A toy aircraft's rotor is driven by a small, very fast motor through one gear stage. The large wheel exists; this is the small one.

- Motor shaft: 1.0 mm across with a knurled end, standing 5 mm out of the motor's face. A boss 3 mm across covers its first 0.5 mm.
- Wheel: acetal, 55 teeth, module 0.4, 20 degrees, profile shift −0.35, on an axis 13.0 mm away. Its 2.5 mm face lies between 1.8 and 4.3 mm from the motor's face, and floats up to 0.4 mm toward the motor.
- The motor is fitted with the pinion already on it, through a 5.6 mm hole.
- Reduction 5.5 to 1; up to 36,000 rpm and 2 mN m, without grease.
- Noise matters, as it runs near people.
- 800,000 a year.

At 36,000 rpm noise and wear matter more than strength. PA6 damps the tooth noise and wears better against an acetal wheel than acetal would. It is injection moulded, with teeth and bore in the same mould half so that they run true to each other.

The ratio gives 10 teeth. Unshifted, so few would be deeply undercut; the +0.35 shift that matches the wheel thickens their roots. The tips are cut to 0.95 module, which makes the pinion 5.04 mm across, so it passes the 5.6 mm hole.

The face is 4 mm long and ends level with the shaft. At rest it overlaps the wheel by 0.7 mm or more at each side, so the full tooth width stays engaged when the wheel floats up by 0.4 mm.

The bore is 0.97 mm, a press fit on the knurl, with a countersink on the motor's side to lead the shaft in. About 1.1 mm of nylon remains between bore and tooth root, enough to bear the press. The tooth force is only 2 / 2 = 1 N.

CAD program (FreeCAD, mm):

```python
"""Pinion. Its outer end, level with the shaft's, lies on z = 0; the motor is toward +z, with its face on z = 5."""

import math
import FreeCAD as App
import Part
from FreeCAD import Vector

MODULE = 0.4
PINION_TEETH = 10
SHIFT = 0.35
PINION_TIP = 0.95
DEDENDUM = 1.35
PINION_PLAY = 0.04
MOTOR_SHAFT = 1
PINION_FACE = 4
PINION_GRIP = 0.03


def gear_outline(teeth, shift, addendum, play):
    """Involute teeth, 20 degrees; a tooth lies on +x."""
    pitch, pressure = MODULE * teeth / 2, math.radians(20)
    base, tip, root = pitch * math.cos(pressure), pitch + MODULE * (addendum + shift), pitch - MODULE * (DEDENDUM - shift)
    half = (MODULE * (math.pi / 2 + 2 * shift * math.tan(pressure)) - play) / (2 * pitch) + math.tan(pressure) - pressure

    def flank(r, k, side):
        roll = math.acos(min(base / r, 1))
        turn = 2 * math.pi * k / teeth + side * (half - math.tan(roll) + roll)
        return Vector(r * math.cos(turn), r * math.sin(turn), 0)

    radii = [root + (tip - root) * k / 5 for k in range(6)]
    edges = []
    for k in range(teeth):
        rise = [flank(r, k, -1) for r in radii]
        fall = [flank(r, k, 1) for r in radii[::-1]]
        rise_curve = Part.BSplineCurve()
        rise_curve.interpolate(rise)
        fall_curve = Part.BSplineCurve()
        fall_curve.interpolate(fall)
        edges += [
            rise_curve.toShape(),
            Part.LineSegment(rise[-1], fall[0]).toShape(),
            fall_curve.toShape(),
            Part.LineSegment(fall[-1], flank(root, (k + 1) % teeth, -1)).toShape(),
        ]
    return Part.Face(Part.Wire(edges))


pinion = gear_outline(PINION_TEETH, SHIFT, PINION_TIP, PINION_PLAY).extrude(Vector(0, 0, PINION_FACE))
pinion = pinion.cut(Part.makeCylinder((MOTOR_SHAFT - PINION_GRIP) / 2, PINION_FACE))
sink = MOTOR_SHAFT / 2 + 0.2
pinion = pinion.cut(
    Part.makeCone(sink, 0, sink / math.tan(math.radians(82 / 2)), Vector(0, 0, PINION_FACE), Vector(0, 0, -1))
)

result = pinion
Part.show(result)
```
